- Shields the forearm's roll motor and its cable plugs at the back of a robot's elbow from spatter and knocks.
- Datum: the housing's rear face, on the roll axis; heights run aft.
- Four M6 threads in that face, 93 mm from the axis at 35°, 145°, 215° and 325° from the horizontal.
- The motor is 60 mm square and ends, sockets included, at height 159. Plugs and loose leads lie beside and behind it.
- When the arm folds back, this part dips into a hollow in the lower arm. The hollow's radius is 107 at height 130, 97 at 194 and 85 at 215, and it ends at height 230.
- On the arm's side a cable bracket needs three M6 threads in faces 84 mm to the side of the axis: 74 mm below it at heights 84 and 106, and 72 below at 178. The hollow is relieved for them, to 88 mm to the side of the axis.
- Below, the housing's keel lies round this part at radius 107.5, from 21 mm on the arm's side of the axis to 58 on the other, and back to height 207.
- Condensed water must get out at the bottom.
- 400 a year.

The hollow in the lower arm sets the outside, the plugs the inside. I make a domed cup of radius 104 and length 225. That leaves about 5 mm at the side and at the end, 3.5 mm over the keel, and about 60 mm behind the motor for leads.

At 400 a year a deep cup with pads suits sand casting in A356, with one core and a 4.5 mm wall. It is parted along its axis. Only the rim is faced, on a lathe, and the holes are drilled in a jig.

Each screw sits in a flute on a 14 mm thick lug, so no head stands outside the round shape. Cast pads give the bracket's threads enough metal. But the hollow leaves only 4 mm over the pads, and an M6 cap head alone is 6 mm high, so at full travel a fitted bracket would strike the lower arm in about the last 10° of the fold. I therefore ask the designer of the arm's control for a second elbow limit, 15° short of the full fold (−135° instead of −150°), to be set before a bracket is fitted. A label on the cover's side, above the pads, is to say so; it is stuck on after painting and isn't in the model below. A bracket that reaches past the pads needs a larger cut. Without a bracket the elbow keeps its full travel. Two 3 mm holes along the bottom drain the cup.

The part in build123d (millimetres):

```python
"""Rear cover."""

import math
from collections import namedtuple
from functools import cache
from build123d import *

STOCK = 3                                       # machining stock on castings
LEAD = 0.8                                      # lead-in chamfer of seats and spigots
PITCH = {3: 0.5, 4: 0.7, 5: 0.8, 6: 1, 8: 1.25, 10: 1.5, 12: 1.75, 16: 2, 20: 2.5}
CLEAR = {3: 3.4, 4: 4.5, 5: 5.5, 6: 6.6, 8: 9, 10: 11, 12: 13.5, 16: 17.5}
DRILL_POINT = 140
Holes = namedtuple("Holes", "plane spots d depth kind sink fine", defaults=("drill", None, None))  # kind: drill, ream, tap, tap through; sink: counterbore (d, depth); fine: pitch
Seat = namedtuple("Seat", "plane d depth fit", defaults=(True,))                        # a round recess; a fit is H7 and has a lead-in
Land = namedtuple("Land", "plane outline")                                              # a face from which the stock is taken
Arc = namedtuple("Arc", "start end centre radius")                                      # one corner of an outline; radius < 0 turns clockwise


def up(z, x=0, y=0):
    return Plane((x, y, z), (1, 0, 0), (0, 0, 1))


def down(z, x=0, y=0):
    return Plane((x, y, z), (1, 0, 0), (0, 0, -1))


def near(y, x=0, z=0):
    return Plane((x, y, z), (1, 0, 0), (0, -1, 0))


def front(x, y=0, z=0):
    return Plane((x, y, z), (0, 1, 0), (1, 0, 0))


def polar(r, degrees, x=0, y=0):
    return x + r * math.cos(math.radians(degrees)), y + r * math.sin(math.radians(degrees))


def outline(*points):
    """A closed outline through corners (x, y) or (x, y, radius)."""
    arcs = []
    for k, point in enumerate(points):
        here, r = Vector(point[:2]), point[2] if len(point) > 2 else 0
        a, b = ((Vector(points[j % len(points)][:2]) - here).normalized() for j in (k - 1, k + 1))
        half = math.acos(max(-1, min(1, a.dot(b)))) / 2
        back, centre = (r / math.tan(half), here + (a + b).normalized() * (r / math.sin(half))) if r else (0, here)
        arcs.append(Arc(here + a * back, here + b * back, centre, -r if a.cross(b).Z > 0 else r))
    return arcs


def box_outline(x0, x1, y0, y1, r=0):
    return outline((x0, y0, r), (x1, y0, r), (x1, y1, r), (x0, y1, r))


def disc(d, x=0, y=0):
    a, b, centre = Vector(x + d / 2, y), Vector(x - d / 2, y), Vector(x, y)
    return [Arc(a, b, centre, d / 2), Arc(b, a, centre, d / 2)]


def sketch(plane, arcs):
    edges = []
    for arc, following in zip(arcs, arcs[1:] + arcs[:1]):
        if arc.radius:
            edges.append(Edge.make_tangent_arc(arc.start, Vector(0, 0, 1 / arc.radius).cross(arc.start - arc.centre), arc.end))
        if (following.start - arc.end).length > 1e-6:
            edges.append(Edge.make_line(arc.end, following.start))
    return plane * Face(Wire(edges))


def prism(plane, arcs, depth, draft=0, mode=Mode.ADD):
    """Extrudes an outline along the plane's normal, or against it if depth is negative."""
    face, way = sketch(plane, arcs), plane.z_dir * math.copysign(1, depth)
    if draft and face.normal_at().dot(way) < 0:
        face = sketch(plane, [Arc(a.end, a.start, a.centre, -a.radius) for a in reversed(arcs)])
    return extrude(face, abs(depth), dir=way, taper=draft, mode=mode)


def turned(profile, plane=Plane.XY, mode=Mode.ADD):
    """Revolves a half section of (radius, height) or (radius, height, corner radius) about the plane's normal."""
    section = Plane(plane.origin, plane.x_dir, -plane.y_dir)
    return revolve(sketch(section, outline(*profile)), Axis(plane.origin, plane.z_dir), mode=mode)


def thread_pitch(holes):
    return holes.fine or PITCH[holes.d]


def pilot(holes):
    """Diameter and full depth of the drill that starts the holes."""
    if holes.kind.startswith("tap"):
        return round(holes.d - thread_pitch(holes) + 0.01, 1), holes.depth + 3 * thread_pitch(holes)
    return (holes.d - 0.3, holes.depth + 2) if holes.kind == "ream" else (holes.d, holes.depth)


def machine(work):
    """Cuts a table of machined features into the piece that is being built."""
    cuts = []
    for feature in work.values():
        if isinstance(feature, Land):
            cuts.append(prism(feature.plane, feature.outline, STOCK + 1.5, mode=Mode.PRIVATE))
        elif isinstance(feature, Seat):
            r, lead = feature.d / 2, LEAD * feature.fit
            mouth = [(r, -lead), (r + lead, 0), (0, 0)] if lead else [(r, 0), (0, 0)]
            cuts.append(turned([(0, -feature.depth), (r, -feature.depth), *mouth], feature.plane, Mode.PRIVATE))
        else:
            (d, depth), r = pilot(feature), feature.d / 2
            section = [(0, -depth - d / 2 / math.tan(math.radians(DRILL_POINT / 2))), (d / 2, -depth)]
            full = feature.depth + (2 * thread_pitch(feature) if feature.kind == "tap through" else 0)
            section += [(d / 2, -full), (r, -full)] if d < feature.d else []
            if feature.sink:
                section += [(r, -feature.sink[1]), (feature.sink[0] / 2, -feature.sink[1])]
            drill = turned([*section, (section[-1][0], 0.5), (0, 0.5)], mode=Mode.PRIVATE)
            cuts += [feature.plane.location * Pos(x, y) * drill for x, y in feature.spots]
    add(cuts, mode=Mode.SUBTRACT)


REAR_COVER_R, REAR_COVER_LENGTH, REAR_COVER_LUG = 104, 225, 14
REAR_COVER_BOLTS = [polar(93, a) for a in (35, 145, 215, 325)]
REAR_COVER_PADS = [(95, -74), (178, -72)]       # pads for a cable bracket: height, y; before one is fitted, the elbow's limit must be set 15 degrees short of the full fold
REAR_COVER_WORK = {
    "rim": Land(down(0), disc(2 * REAR_COVER_R + 10)),
    "screw holes": Holes(down(0), REAR_COVER_BOLTS, CLEAR[6], REAR_COVER_LUG + 1),
    "bracket threads": Holes(front(84), [(-74, 84), (-74, 106), (-72, 178)], 6, 8, "tap"),
    "drains": Holes(near(-REAR_COVER_R), [(0, 12), (0, 130)], 3, 9),  # they face the keel, which keeps splashes out
}


def rear_cover_body(wall, start):
    r, length = REAR_COVER_R - wall, REAR_COVER_LENGTH - wall
    turned([(0, start), (r, start), (r - 1, 130, 300), (r - 16, length - 14, 30 - wall), (40, length, 100), (0, length)], Plane.XY.rotated((0, 0, 90)))
    for x, y in REAR_COVER_BOLTS:  # a flute for each screw
        sx, sy = math.copysign(1, x), math.copysign(1, y)
        x0, y0 = x - sx * (7.5 + wall), y - sy * (7.5 + wall)
        prism(up(start - 1 if wall else REAR_COVER_LUG), outline((x0, y0, 7 + wall), (x0 + sx * 60, y0 - sy * 3), (x0 + sx * 60, y0 + sy * 60), (x0, y0 + sy * 60)), 300, mode=Mode.SUBTRACT)


@cache
def rear_cover_skin():
    with BuildPart() as skin:
        rear_cover_body(0, -STOCK)
        for (z, y), half in zip(REAR_COVER_PADS, (21, 12)):
            prism(front(40, y, z), box_outline(-11, 11, -half - 1, half + 1, 9), 44, 2)
    return skin.part


@cache
def rear_cover_room():
    with BuildPart() as room:
        rear_cover_body(4.5, -60)
    return room.part


with BuildPart() as cover:
    add(rear_cover_skin())
    add(rear_cover_room(), mode=Mode.SUBTRACT)
    machine(REAR_COVER_WORK)

result = cover.part
```
